A cold pan at 1 °C sits under the deck of a laboratory instrument. Its side wall must be insulated, and warm room air must be kept from getting in over its rim.

Heights are from the pan's underside, radii from its axis.
- Pan wall: outside radius 130.5, rim at height 28.
- A foam disc, 9 thick, is glued under the pan; its edge needs covering too.
- The deck's flat underside lies at height 32 and is pushed on from the front.
- The deck's side walls come within 136 of the axis.
- Two screw bosses under the deck, 45° to the left and right of straight ahead, come within 133.5 of the axis, from height 27.5 up. The pillars that they stand on come within 135.3.
- The pan has an 8 mm overflow hole at height 14, 20° to the right of straight ahead. It must stay open.
- Condensate is present all the time.
- 400 a year.

Only 5.5 mm lies between the pan and the deck's side walls. The band is 4 thick, which leaves 1.5 for the deck to slide past. It clears the pillars by 0.8. The two bosses press about 1 into the foam as the deck comes home, and the foam yields.

A moulded ring would need a tool for something that a flat strip does as well. So a strip of closed-cell foam is cut on a steel-rule die, wrapped round the pan and glued, its ends butted together. Laid flat it is about 830 long.

It is 42 wide: from 9 below the pan, where it covers the edge of the foam disc, up to 33, which is 1 above the deck's underside. The top 5 mm stands free above the pan's rim, and the deck presses it down by 1. A strip 41 wide would just reach the deck: nothing would squeeze it, so a small error in height would leave a slit for warm air. The deck's rear edge goes on first and is lifted over the band's front, so that it does not catch the free edge. The deck's front edge is then held up about 2 until the deck is home, and its two screws draw it down. At the band's rear the deck is hardly raised, and still rubs over the foam.

The overflow gets a 10 mm hole, 1 mm larger all round than the pan's, so a small error in wrapping does not cover it.

The model, in CadQuery:

```python
"""Foam band. It covers the pan's whole wall, and is squeezed by the deck's underside. It is drawn unsqueezed.

z is counted from the underside of the instrument's base, where the pan's underside is at 93. The front is -Y.
"""

import math
import cadquery as cq


def ring(r, angles, centre=(0, 0), z=0):
    return [(centre[0] + r * math.cos(math.radians(a)), centre[1] + r * math.sin(math.radians(a)), z) for a in angles]


WALL = 3
DECK_TOP = 128
PAN_LOW = 93
PAN_T = 3.5
PAN_R = 127
OVERFLOW = 290
OVERFLOW_Z = 107
OVERFLOW_D = 8
FOAM_FLOOR = 9
FOAM_BAND = 4

BAND_SQUEEZE = 1  # the deck presses the band's top down by this
BAND_Z, BAND_GAP, BAND_HOLE = (PAN_LOW - FOAM_FLOOR, DECK_TOP - WALL + BAND_SQUEEZE), 0.1, OVERFLOW_D + 2

r = PAN_R + PAN_T
band = (
    cq.Workplane("XZ")
    .moveTo(r, BAND_Z[0])
    .rect(FOAM_BAND, BAND_Z[1] - BAND_Z[0], centered=False)
    .revolve(360 - BAND_GAP, (0, 0), (0, 1))
)
hole = (
    cq.Workplane(cq.Plane(origin=ring(r - 1, [OVERFLOW], z=OVERFLOW_Z)[0], normal=ring(1, [OVERFLOW])[0]))
    .circle(BAND_HOLE / 2)
    .extrude(FOAM_BAND + 2)
)

result = band.cut(hole)
```
